The last gear pair of a tank crawler's reducer spans a bolted joint. The pinion hangs in a removable cover, while its gear, the part wanted here, sits on the worm shaft in the housing below. Assembly errors can bring their centres up to 0.2 mm closer than the nominal 23.2 mm, and the pair must not bind.

The pinion has 14 teeth, module 0.8, 20°, shifted out by 0.24 mm and thinned by 0.05 mm. The ratio is 14:44. From the gear's mid-plane the pinion's teeth reach 4.5 mm forward and 4 mm back. The worm shaft is 10 mm in diameter, with a 2.5 mm cross hole 6 mm behind that plane. From 5.5 mm behind it, a bridge leaves only a 12 mm radius free.

A worm wheel, 55 mm in diameter, turns with its axis 25.5 mm behind the plane and 35 mm below the shaft. Torque reaches 0.11 × 2 / 4.2 × 29.3 = 1.5 N m, reversing, in grease. We build 300 carriages a year, with one gear each.

Backlash decides this gear. If the centres close by 0.2 mm, the teeth lose 2 × 0.2 × tan 20° = 0.146 mm of play. I thin its teeth by 0.10 mm, which with the pinion's 0.05 gives 0.15 mm, so the flanks just stay free at the worst setting. The tips need more. With the teeth shifted in by only the pinion's 0.24 mm, this gear's root radius of 16.36 mm and the pinion's tip radius of 6.64 mm would fill the whole 23.0 mm that is then left between centres, and so would this gear's tips and the pinion's roots: the pair could bind. So I shift its teeth in by 0.34 mm, which also thins them by 2 × 0.1 × tan 20° = 0.073 mm. At the worst setting that leaves 0.1 mm between tips and roots, and 0.15 + 0.073 - 0.146 = 0.08 mm of play.

It has 44 straight teeth of module 0.8. Of their shift, 0.24 mm balances the pinion and 0.1 mm frees the tips. That makes it 36.1 mm across. The face is 6 mm wide, so the pinion's teeth overhang it at both ends. At this size and width it clears the worm wheel by at least 0.66 mm.

The tooth force is 1.5 / 0.0176 ≈ 85 N. A 2.5 mm spring pin takes the torque through a 16 mm hub, 6 mm long, which passes under the bridge with 4 mm to spare.

I turn it from 42CrMo4, hob it on its bore and nitride it for wear. The bore is ground last to the 10 mm shaft.

CAD program (build123d, mm):

```python
"""Third gear."""

from math import acos, atan, cos, pi, radians, sin, tan
from build123d import *

WORM_SHAFT_D = 10
COARSE = 0.8
PRESSURE_ANGLE = 20
SHIFT = 0.3
BACKLASH = 0.05
THIRD_GEAR = 44
THIRD_BACKLASH = 0.1  # this mesh spans the joint face: its centres may close by 0.2
THIRD_SHIFT = SHIFT + 0.125  # 0.1 mm further in than the pinion's is out, so that tips and roots stay apart too
COARSE_FACE = 6
GEAR_HUB = 6
THIRD_HUB_D = 16
PIN_D = 2.5
BOTH = (-1, 1)
CUT = Mode.SUBTRACT


def rod(d, start, end, mode=Mode.ADD):
    """A round boss from one point to another."""
    way = Vector(end) - Vector(start)
    with Locations(Plane(start, z_dir=way)):
        Cylinder(d / 2, way.length, align=(Align.CENTER, Align.CENTER, Align.MIN), mode=mode)


def bore(d, start, end):
    rod(d, start, end, CUT)


def axial_bore(d, z0, z1):
    bore(d, (0, 0, z0), (0, 0, z1))


def cross_hole(d, z, angle=0, reach=20):
    x, y = reach * cos(radians(angle)), reach * sin(radians(angle))
    bore(d, (-x, -y, z), (x, y, z))


def turned(*corners):
    """Half section of a turned piece, from (diameter, z) corners."""
    with BuildSketch(Plane.XZ) as section:
        with BuildLine():
            Polyline([(d / 2, z) for d, z in corners], close=True)
        make_face()
    return section.sketch


def tip_circle(module, count, shift, helix=0):
    return module * (count / cos(radians(helix)) + 2 + 2 * shift)


def gear_outline(module, count, shift=0.0, helix=0.0, backlash=BACKLASH):
    """Involute teeth, 2.25 modules deep, one of them on +X."""
    alpha = atan(tan(radians(PRESSURE_ANGLE)) / cos(radians(helix)))
    pitch = module * count / 2 / cos(radians(helix))
    base, tip, root = pitch * cos(alpha), tip_circle(module, count, shift, helix) / 2, pitch - module * (1.25 - shift)
    half = pi / 2 / count + (shift * module * tan(alpha) - backlash / 2) / pitch + tan(alpha) - alpha
    start = max(base, root)
    radii = [start + (tip - start) * f for f in (0, 0.4, 1)]

    def point(r, tooth, side):
        roll = acos(min(base / r, 1))
        angle = 2 * pi * tooth / count + side * (half - tan(roll) + roll)
        return r * cos(angle), r * sin(angle)

    edges = []
    for k in range(count):
        for side in BOTH:
            edges.append(Edge.make_three_point_arc(*(point(r, k, side) for r in radii)))
            if start > root:
                edges.append(Edge.make_line(point(root, k, side), point(start, k, side)))
        edges.append(Edge.make_line(point(tip, k, -1), point(tip, k, 1)))
        edges.append(Edge.make_line(point(root, k, 1), point(root, k + 1, -1)))
    return Face(Wire(edges))


def spur_teeth(count, shift, z0, z1, backlash=BACKLASH):
    extrude(Pos(0, 0, z0) * gear_outline(COARSE, count, shift, backlash=backlash), z1 - z0, dir=(0, 0, 1))


def pinned_hub(face, d, seat):
    section = turned((0, 0), (d + 4, 0), (d + 4, face / 2), (d, face / 2), (d, face / 2 + GEAR_HUB), (0, face / 2 + GEAR_HUB)).face()
    revolve(section.fillet_2d(0.8, section.vertices().sort_by_distance((d / 2, 0, face / 2))[:1]), Axis.Z)
    axial_bore(seat, -face, face + GEAR_HUB)
    cross_hole(PIN_D, (face + GEAR_HUB) / 2)


def point(location, *at):
    return list((location * Pos(*at)).position)


with BuildPart() as part:
    spur_teeth(THIRD_GEAR, -THIRD_SHIFT, -COARSE_FACE / 2, COARSE_FACE / 2, THIRD_BACKLASH)
    pinned_hub(COARSE_FACE, THIRD_HUB_D, WORM_SHAFT_D)

result = part.part
```
